This is the front half of a robot's ball-shaped head, 60 a year. Datum: the ball's centre, with x to the side, y forward and z up.

- The rear half is a 270 ball that ends at y 0. Its four screws, 2.9 tapping, come from behind at x ±110, z 51 and x ±106, z -64.
- A round face window, 226 x 3, has its outer side at y 61 and must sit flush.
- A face plate, 229 x 3, carries LEDs and electronics. A bracket on its back joins it to the neck, so both halves of the head hang on this plate. Its front is at y 38. Four 2.9 tapping screws pass through it from behind, on a 216 circle at 45°.
- A camera on the plate at z 103 has a 13 mm barrel.
- At each ear a ring with a 73.6 neck grips both halves in a groove from x 127.3 to 130.1.

No screw may show from the front. Children will pat it, say 30 N. Indoors.

All screws come from behind, so the shell needs blind bosses inside a closed front. With flat ears and a recessed face as well, that is a shape for powder printing in PA12; 60 a year would not carry a mould. It is painted.

The wall is 2.5. The ball is cut flat at y 61, with its edge rounded by 4. The window lies in a recess 226.6 across and 3 deep, on a ledge with a 206 bore. That leaves about 10 mm all round for glue and keeps the window flush. A 16 mm round notch in the ledge's edge clears the camera's barrel; only 2 mm is left for glue there.

Four 12 mm bosses take the rear half's screws, in holes of 2.3 that are 12 deep. Four 8 mm bosses reach back from the ledge to y 38, so the face plate stands on them.

Each ear is a flat at x 130 with half of a 74 hole. The 2.5 wall enters the ring's 2.8 groove, so the rings also hold the two halves in line.

The model, in FreeCAD:

```python
"""Front head."""

import math
import FreeCAD as App
import Part
from FreeCAD import Vector


def sin(a):
    return math.sin(math.radians(a))


def cos(a):
    return math.cos(math.radians(a))


def circle_of(d, count, start=0):
    return [(d / 2 * cos(start + 360 * k / count), d / 2 * sin(start + 360 * k / count)) for k in range(count)]


PILOT_D = 2.3
HEAD_R = 135
HEAD_WALL = 2.5
FACE_Y = 61
WINDOW_R = 113
WINDOW_T = 3
HEAD_SCREWS = [(110, 51), (-110, 51), (-106, -64), (106, -64)]
EAR_R = 46
EAR_HOLE_R = 37
EAR_SEAT_X = 130
HEAD_PLATE_Y = 35
HEAD_PLATE_T = 3
HEAD_PLATE_SCREWS = circle_of(216, 4, 45)
CAMERA_Z = 103


def rods(points, d, start, end):
    """Round rods at points (x, z), from start to end along y."""
    return [Part.makeCylinder(d / 2, end - start, Vector(x, start, z), Vector(0, 1, 0)) for x, z in points]


def block(x, y, z):
    """A box between two values on each axis."""
    return Part.makeBox(x[1] - x[0], y[1] - y[0], z[1] - z[0], Vector(x[0], y[0], z[0]))


def head_ball(wall):
    """The ball of the head, with a flat seat for each ear."""
    seat_x = EAR_SEAT_X - wall
    ball = Part.makeSphere(HEAD_R - wall)
    ball = ball.fuse(Part.makeCylinder(EAR_R - wall, 2 * seat_x, Vector(0, 0, -seat_x)))
    ball = ball.common(block((-150, 150), (-150, 150), (-seat_x, seat_x))).removeSplitter()
    ball = ball.rotated(Vector(0, 0, 0), Vector(0, 0, 1), 20)
    return ball.rotated(Vector(0, 0, 0), Vector(0, 1, 0), 90)


def on_rim(edge):
    """Whether an edge is on the face rim, an ear rim or the upper back rim."""
    c = edge.CenterOfMass
    face = abs(c.y - FACE_Y) < 0.01
    ear = abs(abs(c.x) - math.sqrt(HEAD_R**2 - EAR_R**2)) < 0.01
    back = abs(c.y) < 0.01 and abs(c.x) < 0.01 and c.z > 0
    return face or ear or back


seat = HEAD_PLATE_Y + HEAD_PLATE_T

room = head_ball(HEAD_WALL)
room = room.common(block((-150, 150), (-9, FACE_Y - WINDOW_T - HEAD_WALL), (-150, 150)))
room = room.cut(rods(HEAD_SCREWS, 12, -10, FACE_Y))
room = room.cut(rods(HEAD_PLATE_SCREWS, 8, seat, FACE_Y))

shell = head_ball(0)
shell = shell.common(block((-150, 150), (0, FACE_Y), (-150, 150)))
shell = shell.makeFillet(4, [e for e in shell.Edges if on_rim(e)])
shell = shell.cut(room)
shell = shell.cut(rods([(0, 0)], 2 * WINDOW_R + 0.6, FACE_Y - WINDOW_T, FACE_Y))
shell = shell.cut(rods([(0, 0)], 2 * WINDOW_R - 20, seat, FACE_Y))
shell = shell.cut(rods([(0, CAMERA_Z)], 16, seat, FACE_Y))
shell = shell.cut(Part.makeCylinder(EAR_HOLE_R, 300, Vector(-150, 0, 0), Vector(1, 0, 0)))
shell = shell.cut(rods(HEAD_SCREWS, PILOT_D, 0, 12))
shell = shell.cut(rods(HEAD_PLATE_SCREWS, PILOT_D, seat, seat + 11))

result = shell.removeSplitter()
Part.show(result)
```
